An antenna mast stands on the thin upper deck of a drone, and people will knock against it when they load the aircraft. The deck is 1.5 mm phenolic laminate, and the mast rises about 320 mm above it. We want a reinforcement under the deck that spreads such a knock.

With the mast's axis as datum, its foot on top of the deck is a flange 40 mm across and 3 mm thick. Three M3 screws on a 31 mm circle come down through flange and deck, the first toward +x; nuts go on from below. A 3 mm antenna cable passes down the middle, through an 8 mm hole in the deck.

A hatch opening begins 51 mm from the axis toward +x, and a wall stands 59 mm away on the other side. One per aircraft, 40 a year, and it should cost next to nothing.

A long mast turns a small push into a large moment, and the 40 mm flange alone would pass it to a small patch of thin deck. A wider plate underneath doubles the deck's thickness there and moves the edge of the stiff patch outward, where the same moment makes smaller forces.

The hatch sets the size. A 90 mm disc stays 6 mm from its edge and 14 mm from the wall. A round plate has no corners to load the deck at one point.

It is 1.5 mm phenolic laminate, the deck's own material, so it is routed from the offcuts of the decks and costs almost no material. Glue joins it to the deck over its whole face, and the mast's three screws pass through 3.4 mm holes and clamp it. The 8 mm hole in the middle continues the cable's way.

The model, in CadQuery:

```python
"""Mast doubler. It spreads a knock on the mast over the deck."""

import math
import cadquery as cq

CLEAR = {3: 3.4, 4: 4.5, 5: 5.5, 6: 6.6}                                # ISO 273 medium
DECK_T = 1.5
LEAD_HOLE_D = 8
MAST_PCD = 31
DOUBLER_D = 90


def polar(r, angle):
    return r * math.cos(math.radians(angle)), r * math.sin(math.radians(angle))


def round_about(r, count, start=0):
    return [polar(r, start + 360 * k / count) for k in range(count)]


def doubler_holes():
    return {CLEAR[3]: round_about(MAST_PCD / 2, 3), LEAD_HOLE_D: [(0, 0)]}


holes = doubler_holes()
thickness = DECK_T

result = cq.Workplane("XY").circle(DOUBLER_D / 2).extrude(thickness)
for d, places in holes.items():
    result = result.cut(cq.Workplane("XY").pushPoints(places).circle(d / 2).extrude(thickness))
```
